A small planet gear in a robot joint needs an axle, fixed at one end only in a steel carrier 2.4 mm thick with a 3.98 mm hole. Measured from the carrier's face, the planet, 3 mm wide, lies from 0.2 to 3.2 mm; its lined bush has a bore of 4 mm and the same length. A fixed wall stands at 3.4 mm and must not be touched. The planet pushes sideways with up to 131 N and turns at about 480 rpm in grease. Each joint has three such axles and each robot three such joints, which makes 2,700 a year.

The bush wants a hard, smooth journal with play, and the carrier wants a tight end, so the pin has two diameters. The journal is 3.98 mm, 0.02 under the bush. The other end is 4.005 mm, 0.025 over the carrier's hole, and 2.4 mm long to fill it.

The journal is 3 mm long. It ends 0.2 mm inside the planet's outer face and 0.4 mm short of the wall.

The load acts 1.7 mm from the carrier: 131 × 1.7 = 223 N mm, or 36 MPa in bending. Strength is no issue, and the bush sees 131 / (4 × 2.5) = 13 MPa over the 2.5 mm where the full journal bears. Wear decides the material: 100Cr6, turned from bar, hardened, then ground on both diameters. Both ends have a 0.3 mm chamfer, one to enter the bush and one to enter the carrier.

The part in FreeCAD (millimetres):

```python
"""Input planet pin. z = 0 is the journal's free end; the carrier's face lies at z = 3, and the carrier beyond it."""

import FreeCAD as App
import Part
from FreeCAD import Vector

LEAD_IN = 0.3
INPUT_BUSH, INPUT_WIDTH = 4, 3
FIRST_T = 2.4
PIN_PLAY, PIN_GRIP = 0.02, 0.025  # f7 in the bush; tight in the carrier


def turn(*points):
    """Revolves a half section of (diameter, z) about z."""
    outline = [Vector(d / 2, 0, z) for d, z in points]
    face = Part.Face(Part.makePolygon(outline + outline[:1]))
    return face.revolve(Vector(0, 0, 0), Vector(0, 0, 1), 360)


def break_edges(part, *rims, size=LEAD_IN):
    """Chamfers the circular edges given as (diameter, z)."""
    rounds = [e for e in part.Edges if isinstance(e.Curve, Part.Circle)]
    edges = [e for e in rounds for d, z in rims
             if abs(2 * e.Curve.Radius - d) < 1e-3 and (e.Curve.Center - Vector(0, 0, z)).Length < 1e-3]
    return part.makeChamfer(size, edges)


INPUT_PIN = (INPUT_BUSH, INPUT_WIDTH, FIRST_T)


def pin_seats(d, journal, seat):
    """Diameter and height of a planet pin's journal, and of its end in the carrier."""
    return (d - PIN_PLAY, journal), (d - PIN_PLAY + PIN_GRIP, journal + seat)


(journal, step), (seat, length) = pin_seats(*INPUT_PIN)
part = turn((0, 0), (journal, 0), (journal, step), (seat, step), (seat, length), (0, length))
part = break_edges(part, (journal, 0), (seat, length))

result = part
Part.show(result)
```
